In a robot's elbow this hollow sleeve takes a toothed belt's drive forward to a reducer. Distances run back from the reducer's input face, a ring 52 mm outside and 35 inside with six M4 threads on a 43 circle. A 65 × 85 × 10 ball bearing in the housing spans 58 to 68. The belt, HTD 5M and 15 wide, is centred at 79 and needs 54 teeth; the room there is 114 across, but three 7 mm hexagon posts on a 100 circle leave 92 of it clear. A steel tube passes through the middle, 33 mm outside as far as 69, then 32 on a hardened seal track from 70 to 96. Grease fills the front and must not reach the belt, either inside or outside the sleeve. The housing holds a 60 × 80 × 8 shaft seal with its lip near 50. Peak torque is 4.1 N m, at up to 1,800 rpm. 300 a year.

The torque is small: 4.1 N m at a pitch radius of 43 mm is 95 N in the belt. Low inertia and tight seals matter more, so I turn the sleeve from 6061 and mill the 54 grooves into its rear end, 17 wide for the 15 mm belt. It is hard-anodised, with the fits masked.

Aluminium is too soft for a lip at 5.7 m/s. A bought stainless wear sleeve, pressed on from 45.5 to 55.5, gives the housing's seal its track. Inside, a 56 mm seat at the rear end takes a 32 × 56 × 10 seal that runs on the tube.

The front has an 8 mm web with a recess that centres on the 52 mm ring. Behind it the bore opens to 52, so the six M4 screws go in from the rear before the inner seal is fitted. The bearing butts on a 70 mm shoulder at 68.

The model, in build123d:

```python
"""J4 pulley sleeve."""

import math
from collections import namedtuple
from build123d import *

LEAD_IN = 0.6
M5 = 0.02
PITCH = {3: 0.5, 4: 0.7, 5: 0.8, 6: 1, 8: 1.25, 10: 1.5, 12: 1.75, 14: 2, 16: 2}
TAP_DRILL = {3: 2.5, 4: 3.3, 5: 4.2, 6: 5, 8: 6.8, 10: 8.5, 12: 10.2, 16: 14}
CLEAR = {3: 3.4, 4: 4.5, 5: 5.5, 6: 6.6, 8: 9, 10: 11, 14: 15.5, 16: 18}
DRILL_POINT = 140
PORT_THREAD = 10


def circle_of(n, pcd, start=0, centre=(0, 0)):
    return [polar(pcd / 2, start + 360 * k / n, centre) for k in range(n)]


def polar(r, angle, centre=(0, 0)):
    return centre[0] + r * math.cos(math.radians(angle)), centre[1] + r * math.sin(math.radians(angle))


def moved(points, centre=(0, 0), angle=0):
    return [polar(math.hypot(u, v), math.degrees(math.atan2(v, u)) + angle, centre) for u, v in points]


WAYS = {"+X": (1, 0, 0), "-X": (-1, 0, 0), "+Y": (0, 1, 0), "-Y": (0, -1, 0), "+Z": (0, 0, 1), "-Z": (0, 0, -1)}


def spot(way, level, u=0, v=0):
    """The point at that level of the axis; u and v are the other two coordinates in the order x, y, z."""
    return Vector({"X": (level, u, v), "Y": (u, level, v), "Z": (u, v, level)}[way[-1]])


def on(way, level, u=0, v=0):
    """A place on a face that looks that way."""
    return Location(Plane(spot(way, level, u, v), spot(way, 0, 1, 0), WAYS[way]))


def outline(corners, axis="Z", level=0):
    """A face from its corners (u, v) or (u, v, radius)."""
    points, arcs, edges = [spot(axis, level, *c[:2]) for c in corners], [], []
    for k, c in enumerate(corners):
        p, r = points[k], c[2] if len(c) > 2 else 0
        a, b = (points[k - 1] - p).normalized(), (points[(k + 1) % len(points)] - p).normalized()
        half = math.radians(a.get_angle(b)) / 2
        run = r / math.tan(half)
        arcs.append((p + a * run, p + (a + b).normalized() * (r / math.sin(half) - r) if r else None, p + b * run))
    for before, (start, middle, end) in zip(arcs[-1:] + arcs, arcs):
        if (start - before[2]).length > 1e-6:
            edges.append(Edge.make_line(before[2], start))
        if middle is not None:
            edges.append(Edge.make_three_point_arc(start, middle, end))
    return Face(Wire(edges))


def oblong(u0, u1, v0, v1, r=0):
    return [(u0, v0, r), (u1, v0, r), (u1, v1, r), (u0, v1, r)]


def prism(corners, axis, start, end, draft=0, edge=0):
    """The outline drawn from one level to another, narrowing by the draft, with its far edge rounded."""
    plane = Plane(on("+-"[end < start] + axis[-1], start))
    flip = plane.y_dir.dot(spot(axis, 0, 0, 1))
    flat = [(c[0], flip * c[1], *c[2:]) for c in corners]
    clockwise = sum(a[0] * b[1] - a[1] * b[0] for a, b in zip(flat, flat[1:] + flat[:1])) < 0
    face, along = outline(flat[::-1] if clockwise else flat), Vector(0, 0, abs(end - start))
    solid = Solid.extrude_taper(face, along, draft) if draft else Solid.extrude(face, along)
    return (solid.fillet(edge, solid.faces().sort_by(Axis.Z)[-1].edges()) if edge else solid).moved(plane.location)


def turned(profile, way="+Z", level=0, u=0, v=0):
    """A body of revolution from its half section (radius, height) or (radius, height, corner radius)."""
    return Solid.revolve(outline(profile, "Y"), 360, Axis.Z).moved(on(way, level, u, v))


def turned_about(corners, centre, angle):
    return [(*p, *c[2:]) for p, c in zip(moved([c[:2] for c in corners], centre, angle), corners)]


Seat = namedtuple("Seat", "way level d depth at rise cored fit", defaults=((0, 0), 0, 0, False))  # a round face or bore; fit: H7, with a lead-in
Flat = namedtuple("Flat", "way level corners rise")  # an open face or a pocket with round corners
Holes = namedtuple("Holes", "way level at d depth kind sink rise", defaults=("through", 0, 0))  # kind: through, blind, reamed, reamed blind, tapped, tapped through, port (drilled through, tapped at its mouth), blind port
Channel = namedtuple("Channel", "way level ends width depth")  # a straight groove with round ends
Groove = namedtuple("Groove", "way level d width depth")  # a ring groove about the axis; d: its middle


def drill_size(holes):
    if holes.kind.startswith("reamed"):
        return round(holes.d - (0.5 if holes.d > 13 else 0.2), 1)
    return holes.d if holes.kind in ("through", "blind") else TAP_DRILL[holes.d]


def drilled_depth(holes):
    return holes.depth + (2.5 * PITCH[holes.d] if holes.kind == "tapped" else 2 * (holes.kind == "reamed blind"))


def thread_depth(cut):
    return max(PORT_THREAD, 1.25 * cut.d) if cut.kind.endswith("port") else cut.depth


def cutters(cut):
    sign = 1 if cut.way[0] == "+" else -1
    if isinstance(cut, Channel):
        (a, b), r = cut.ends, cut.width / 2
        corners = turned_about(oblong(-r, math.dist(a, b) + r, -r, r, r), a, math.degrees(math.atan2(b[1] - a[1], b[0] - a[0])))
        return [prism(corners, cut.way, cut.level - sign * cut.depth, cut.level + sign * 0.5)]
    if isinstance(cut, Groove):
        return [turned(oblong((cut.d - cut.width) / 2, (cut.d + cut.width) / 2, -cut.depth, 0.5), cut.way, cut.level)]
    top = cut.rise + 0.5
    if isinstance(cut, Flat):
        return [prism(cut.corners, cut.way, cut.level, cut.level + sign * top)]
    if isinstance(cut, Seat):
        r = cut.d / 2
        mouth = [(r, -LEAD_IN), (r + LEAD_IN, 0), (r, 0)] if cut.fit else []
        return [turned([(0, -cut.depth), (r, -cut.depth), *mouth, (r, top), (0, top)], cut.way, cut.level, *cut.at)]
    r, depth, stepped = cut.d / 2, drilled_depth(cut), cut.kind in ("tapped", "reamed blind", "port", "blind port")
    core, finished = drill_size(cut) / 2 if stepped else r, thread_depth(cut)
    end = [(0, -depth - core / math.tan(math.radians(DRILL_POINT / 2))), (core, -depth)] if stepped or cut.kind == "blind" else [(0, -depth - 0.5), (r, -depth - 0.5)]
    thread = [(core, -finished), (r, -finished)] if stepped else []
    head = [(r, 0), (cut.sink / 2, 0), (cut.sink / 2, top)] if cut.sink else [(r, top)]
    return [turned([*end, *thread, *head, (0, top)], cut.way, cut.level, *at) for at in cut.at]


def machine(cuts):
    """Takes the features away from the part that is being built."""
    for cut in cuts.values():
        add(cutters(cut), mode=Mode.SUBTRACT)


J4_TEETH = (54, 18)
J4_BELT_PITCH = 5
J4_BELT_X = 111
BEARING_6813 = (65, 85, 10)
J4_BEARING_X = 122
J4_CASE_SEAL = (60, 80, 8)
J4_CASE_SEAL_X = 141
J4_TUBE = 32
J4_INPUT, J4_INPUT_HOLES, J4_INPUT_X = 52, circle_of(6, 43), 190


def chamfered(profile):
    """The half section with a chamfer at each corner that has a third number."""
    out = []
    for k, c in enumerate(profile):
        p = Vector(*c[:2])
        out += [tuple(p + (Vector(*profile[(k + s) % len(profile)][:2]) - p).normalized() * c[2])[:2] for s in (-1, 1)] if len(c) > 2 else [c]
    return out


HTD, HTD_FLANK = {5: (0.57, 1.1, 2.2, 1.6, 0.5), 3: (0.38, 0.8, 1.28, 0.91, 0.3)}, 7


def pulley_r(pitch, teeth):
    return round(pitch * teeth / (2 * math.pi) - HTD[pitch][0], 2)


def groove_side(pitch, teeth, tool=0):
    """One side of the HTD groove that lies on x, or the path of a tool of that radius beside it: the centres of the root and of the tip, and the two ends of the flank, and the tip's end on the rim."""
    r, (_, _, depth, root, tip) = pulley_r(pitch, teeth), HTD[pitch]
    middle, along, across = Vector(r - depth + root, 0), Vector(polar(1, HTD_FLANK)), Vector(polar(1, HTD_FLANK + 90))
    beside = middle + across * (root + tip)
    centre = beside + along * (math.sqrt((r - tip) ** 2 - beside.dot(across) ** 2) - beside.dot(along))
    return middle, centre, middle + across * (root - tool), centre - across * (tip + tool), centre * ((r + tool) / (r - tip))


def pulley_grooves(pitch, teeth, start, end):
    _, _, low, high, rim = groove_side(pitch, teeth)
    with BuildSketch(mode=Mode.PRIVATE) as groove:
        with BuildLine():
            flank = Line(low, high)
            side = [flank, TangentArc(high, rim, tangent=high - low), Line(rim, rim + Vector(1, 0))]
            mirror(side, Plane.XZ)
            ThreePointArc(low, (pulley_r(pitch, teeth) - HTD[pitch][2], 0), (low.X, -low.Y))
            Line((rim.X + 1, rim.Y), (rim.X + 1, -rim.Y))
        make_face()
    gap = Solid.extrude(groove.face(), (0, 0, end - start))
    return [gap.moved(Pos(0, 0, start) * Rot(0, 0, 360 * k / teeth)) for k in range(teeth)]


JOURNAL_6813 = (BEARING_6813[0] + M5) / 2
J4_SEAL = (J4_TUBE, 56, 10)  # it runs on the tube, and closes the wet bore
SLEEVE_TEETH_W = 17  # z runs back from the reducer's input
SLEEVE_L, SLEEVE_SHOULDER = J4_INPUT_X - J4_BELT_X + SLEEVE_TEETH_W / 2, J4_INPUT_X - J4_BEARING_X
J4_SEAL_Z = SLEEVE_L - J4_SEAL[2] - 1
WEAR_SLEEVE_Z, TRACK_R = J4_INPUT_X - J4_CASE_SEAL_X - 3.5, J4_CASE_SEAL[0] / 2 + 0.02
SLEEVE = chamfered([(17.5, 0), (J4_INPUT / 2 + 0.01, 0), (J4_INPUT / 2 + 0.01, -3, 0.5), (TRACK_R - 0.5, -3, 0.5), (TRACK_R - 0.5, WEAR_SLEEVE_Z - 3), (TRACK_R, WEAR_SLEEVE_Z - 1),
                    (TRACK_R, SLEEVE_SHOULDER - 11), (JOURNAL_6813, SLEEVE_SHOULDER - 11, 0.6), (JOURNAL_6813, SLEEVE_SHOULDER), (35, SLEEVE_SHOULDER),
                    (35, SLEEVE_L - SLEEVE_TEETH_W), (pulley_r(J4_BELT_PITCH, J4_TEETH[0]), SLEEVE_L - SLEEVE_TEETH_W), (pulley_r(J4_BELT_PITCH, J4_TEETH[0]), SLEEVE_L),
                    (J4_SEAL[1] / 2, SLEEVE_L, 0.6), (J4_SEAL[1] / 2, J4_SEAL_Z), (26, J4_SEAL_Z), (26, 8), (17.5, 8)])
SLEEVE_HOLES = Holes("-Z", 0, J4_INPUT_HOLES, CLEAR[4], 8)

with BuildPart() as sleeve:
    add(turned(SLEEVE))
    add(pulley_grooves(J4_BELT_PITCH, J4_TEETH[0], SLEEVE_L - SLEEVE_TEETH_W, SLEEVE_L), mode=Mode.SUBTRACT)
    machine({"screws": SLEEVE_HOLES})

result = sleeve.part
```
